This housing carries the driven end of a lead screw and ties it to the motor's plate. Sizes in mm: x from the screw's axis, y rearward from the motor plate, heights from the base.
- Axis height 14. Two bearings, 16 outside and 5 wide each, go in from the rear and fill y = 36 to 46. Thrust up to 70 N.
- A 22 square retainer clamps them, with M2.5 screws at ±7.8 about the axis.
- A 16 mm coupling and a locknut lie between y = 8 and 33; keys must reach them from above.
- Motor plate: M3 screws at x = ±20.7, height 20.
- Base: M3 from below at (±14.5, 11) and (±14.5, 39.5); 3 mm dowels, 4 high, at (±14.5, 25).
- Cover: 47.6 inside; M2.5 each side at y = 35, height 12.2.
- Leads run along the base at x = 21.5. Earth screw M2.5 on the rear, x = 20.5, height 12.
- The moving cell holder passes over the rear end, from y = 41 rearward, with its underside at height 28.5.
- 150 yearly.

Thrust and alignment both pass through one block of 6061-T6, milled and anodised: 47.6 mm wide to meet the cover, 45.7 mm long and 25.9 mm high.

A window 22 mm wide and 34 mm long, open at the front, top and bottom, houses the coupling and leaves the locknut within reach. Behind it stands a wall of 11.7 mm. The 16 mm bearing seat is bored 9.7 mm deep from the rear, which leaves a 2 mm shoulder with a 13 mm opening. Because the pair measures 10 mm, the outer ring stands 0.3 mm proud and the retainer really clamps it.

The seat and the outline are cut in one set-up. Dowel holes are reamed to 3.03 mm, so the housing slides onto its pins and returns to the same place. A 2 mm rebate along one lower edge lets the leads slip out sideways.

Anodised all over, the housing would give the earth screw's terminal no sure contact, because the oxide insulates. The M2.5 earth thread and a 6 mm circle round it on the rear face are therefore masked before anodising, and the terminal is clamped on bare metal.

CAD program (build123d, mm):

```python
"""Bearing housing."""

from build123d import *

PITCH = {2: 0.4, 2.5: 0.45, 3: 0.5, 4: 0.7, 5: 0.8, 6: 1.0}
TAP_DEPTH, SIDE_TAP_DEPTH, SHORT_TAP_DEPTH = 7, 6.5, 5.5
DOWEL_D, DOWEL_LENGTH, DOWEL_SUNK = 3, 8, 4  # ISO 2338 m6
DOWEL_SLIP = 3.03
LEAD_IN = 0.5
GROOVE_X = 21.5
GROOVE_W = 5
SHEET_T = 1.2
COVER_W = 50
INNER_W = COVER_W - 2 * SHEET_T
SIDE_SCREW_H = 12.2
STRIP_SCREW_Y = (75, 289.5)
AXIS_H = 14
MOTOR_Y = 34
WALL_H, WALL_CORNER = 25.9, 3
PLATE_T = 6
PLATE_SCREWS = [(-20.7, 20), (20.7, 20)]  # reached from the front
HOUSING_Y, HOUSING_L = MOTOR_Y + PLATE_T, 45.7
REBATE_X, REBATE_H = GROOVE_X - GROOVE_W / 2, 2  # the motor's leads slip out sideways here
WINDOW_W, WINDOW_L, WINDOW_R = 22, 34, 5.3  # room for the coupling and the locknut
HOUSING_SCREWS = [(x, y) for x in (-14.5, 14.5) for y in (11, 39.5)]
HOUSING_DOWELS = [(-14.5, 25), (14.5, 25)]
BEARING_D = 16
BEARING_W = 5
SHOULDER_D = 13
BEARING_PROUD = 0.3  # the retainer clamps the outer rings at any width that they come in
RETAINER_SCREWS = [(x, z) for x in (-7.8, 7.8) for z in (-7.8, 7.8)]
EARTH_X, EARTH_H = 20.5, 12  # mask the thread and a 6 mm circle round it before anodising
DOWN = (0, 0, -1)
AFT = (0, 1, 0)
FORE = (0, -1, 0)
NEAR = (1, 0, 0)
FAR = (-1, 0, 0)
SUNK = (Align.CENTER, Align.CENTER, Align.MAX)


def facing(way, points):
    """Places on a face that looks that way."""
    return [Location(Plane(origin=p, x_dir=(0, 1, 0) if way[0] else (1, 0, 0), z_dir=way)) for p in points]


def across(y):
    """The sketch plane (x, height) at y."""
    return Plane.XZ.offset(-y)


def brick(xs, ys, zs, mode=Mode.ADD):
    with Locations((min(xs), min(ys), min(zs))):
        Box(abs(xs[1] - xs[0]), abs(ys[1] - ys[0]), abs(zs[1] - zs[0]), align=Align.MIN, mode=mode)


def drill(places, d, depth):
    with Locations(*places):
        Cylinder(d / 2, depth, align=SUNK, mode=Mode.SUBTRACT)


def tap(places, d, depth=TAP_DEPTH):
    """A blind thread, drilled three pitches deeper."""
    drill(places, d, depth)
    drill(places, d - PITCH[d], depth + 3 * PITCH[d])


def countersink(places, d, head_d):
    with Locations(*places):
        Cone(d / 2, head_d / 2, (head_d - d) / 2, align=SUNK, mode=Mode.SUBTRACT)


def seat(places, d, depth, lead_in=LEAD_IN):
    """A reamed or bored hole with a lead-in."""
    drill(places, d, depth)
    countersink(places, d, d + 2 * lead_in)


def dowel_seat(places, d, depth):
    """A blind reamed hole, with room for chips under it."""
    seat(places, d, depth + 0.5, 0.3)
    drill(places, DOWEL_D - 0.2, depth + 1.5)


def outline(corners):
    """A face through corners (x, y) or (x, y, radius)."""
    with BuildSketch() as sketch:
        with BuildLine():
            Polyline(*[c[:2] for c in corners], close=True)
        make_face()
        for x, y, radius in (c for c in corners if len(c) == 3):
            fillet(sketch.vertices().sort_by_distance((x, y, 0))[0], radius)
    return sketch.sketch


def mirrored(half):
    """The corners of a symmetric outline, from those of one half."""
    return half + [(-c[0], *c[1:]) for c in reversed(half)]


def side_holes(y):
    """Where the covers' screws enter a wall."""
    return facing(NEAR, [(INNER_W / 2, y, SIDE_SCREW_H)]) + facing(FAR, [(-INNER_W / 2, y, SIDE_SCREW_H)])


HOUSING_REAR_HOLES = [(x, AXIS_H + z) for x, z in RETAINER_SCREWS] + [(EARTH_X, EARTH_H)]
HOUSING_OUTLINE = mirrored([(INNER_W / 2, 0), (INNER_W / 2, WALL_H - WALL_CORNER), (INNER_W / 2 - WALL_CORNER, WALL_H)])

rear = lambda points: facing(AFT, [(x, HOUSING_L, z) for x, z in points])
front = lambda points: facing(FORE, [(x, 0, z) for x, z in points])
under = lambda points: facing(DOWN, [(x, y, 0) for x, y in points])
with BuildPart() as part:
    extrude(across(0) * outline(HOUSING_OUTLINE), HOUSING_L, dir=AFT)
    with BuildSketch():
        RectangleRounded(WINDOW_W, 2 * WINDOW_L, WINDOW_R)
    extrude(amount=WALL_H, mode=Mode.SUBTRACT)
    drill(rear([(0, AXIS_H)]), SHOULDER_D, HOUSING_L)
    seat(rear([(0, AXIS_H)]), BEARING_D, 2 * BEARING_W - BEARING_PROUD)
    brick((REBATE_X, INNER_W / 2), (0, HOUSING_L), (0, REBATE_H), Mode.SUBTRACT)
    tap(rear(HOUSING_REAR_HOLES), 2.5, SHORT_TAP_DEPTH)
    tap(front(PLATE_SCREWS), 3)
    tap(under(HOUSING_SCREWS), 3)
    dowel_seat(under(HOUSING_DOWELS), DOWEL_SLIP, DOWEL_LENGTH - DOWEL_SUNK)
    tap(side_holes(STRIP_SCREW_Y[0] - HOUSING_Y), 2.5, SIDE_TAP_DEPTH)

result = part.part
```
